In a toy's hip joint, a sliding contact must bridge two ring tracks on a circuit board, so that the controller can read the leg's angle in 5° steps. The tracks lie at 6.4 and 10 mm from the shaft's axis, both to be touched on one radial line. The contact sits on a plastic arm that turns with the shaft, through up to 115° and in both directions, at about 90°/s. The arm's seat is 2.06 mm above the board and has two 1.25 mm pegs, 6.1 and 9.3 mm along that line and 10.3 mm to the side of it; their ends are heat-staked over the contact. Each track wants 0.1 to 0.3 N. The tracks are greased, the current is tiny, and 200,000 contacts are needed a year.

Two springs and their connection can be one strip, so I stamp the contact from 0.2 mm phosphor bronze, which conducts and keeps its spring. A base of 6 × 3.2 mm with two 1.4 mm holes fits over the pegs. Two fingers, 0.8 mm wide with 8 mm of straight length, reach from it to the tracks at a slope of 13°.

A finger about 8.7 mm long has a stiffness near 0.27 N/mm. Formed 0.63 mm lower than it sits, it presses with 0.17 N, in the middle of the range. The program draws the fingers as they sit, at 13°; the tool must form them to about 17.4°, or they would touch the tracks without force. The bending stress is 0.17 × 8.7 / 0.0053 = 280 MPa, which hard bronze bears as a spring.

The fingers slide lengthwise, and half the time they are pushed tip first. Each tip is therefore curled up on a 0.8 mm radius, so that it rides over the gaps between segments and doesn't dig in.

The part in CadQuery (millimetres):

```python
"""Wiper. Its base on z = 0, fingers toward +y and up; it is fitted upside down.
x = 0 is at the shaft's axis, and y = 0 at the fingers' roots, 8.69 mm from the radial line on which they touch the tracks.
The fingers are drawn as they sit on the tracks, not as they are formed."""

import math
import cadquery as cq

WIPER_TRACKS = (6.4, 10)
WIPER_THICK = 0.2
WIPER_FINGER = 8
WIPER_FINGER_WIDE = 0.8
WIPER_BEND = 13
WIPER_CURL, WIPER_CURL_R, WIPER_TIP, LEAF_RADIUS = 55, 0.8, 0.6, 1.2
WIPER_ROOT = 0.4
WIPER_BASE = 3.2
WIPER_HOLE_D = 1.4
WIPER_SLOPE = math.radians(WIPER_BEND)
WIPER_PEGS = [WIPER_TRACKS[0] - 0.3, WIPER_TRACKS[1] - 0.7]
WIPER_X = (WIPER_TRACKS[0] - 1.7, WIPER_TRACKS[1] + 0.7)

# chords of the two arcs, for a radius of 1
tip_angle = WIPER_BEND - WIPER_CURL
tip_slope = math.radians(tip_angle)
bend = cq.Vector(math.sin(WIPER_SLOPE), 1 - math.cos(WIPER_SLOPE))
curl = cq.Vector(
    math.sin(WIPER_SLOPE) - math.sin(tip_slope),
    math.cos(tip_slope) - math.cos(WIPER_SLOPE),
)

finger = (
    cq.Workplane("YZ")
    # underside, from root to tip
    .hLine(WIPER_ROOT)
    .tangentArcPoint(bend * (LEAF_RADIUS + WIPER_THICK))
    .polarLine(WIPER_FINGER, WIPER_BEND)
    .tangentArcPoint(curl * WIPER_CURL_R)
    .polarLine(WIPER_TIP, tip_angle)
    # upper side, back to the root
    .polarLine(WIPER_THICK, tip_angle + 90)
    .polarLine(-WIPER_TIP, tip_angle)
    .tangentArcPoint(curl * -(WIPER_CURL_R + WIPER_THICK))
    .polarLine(-WIPER_FINGER, WIPER_BEND)
    .tangentArcPoint(bend * -LEAF_RADIUS)
    .hLine(-WIPER_ROOT)
    .close()
    .extrude(WIPER_FINGER_WIDE / 2, both=True)
)

part = (
    cq.Workplane("XY")
    .moveTo(sum(WIPER_X) / 2, -WIPER_BASE / 2)
    .rect(WIPER_X[1] - WIPER_X[0], WIPER_BASE)
    .pushPoints([(x, -WIPER_BASE / 2) for x in WIPER_PEGS])
    .circle(WIPER_HOLE_D / 2)
    .extrude(WIPER_THICK)
)
for x in WIPER_TRACKS:
    part = part.union(finger.translate((x, 0, 0)), clean=True)

result = part
```
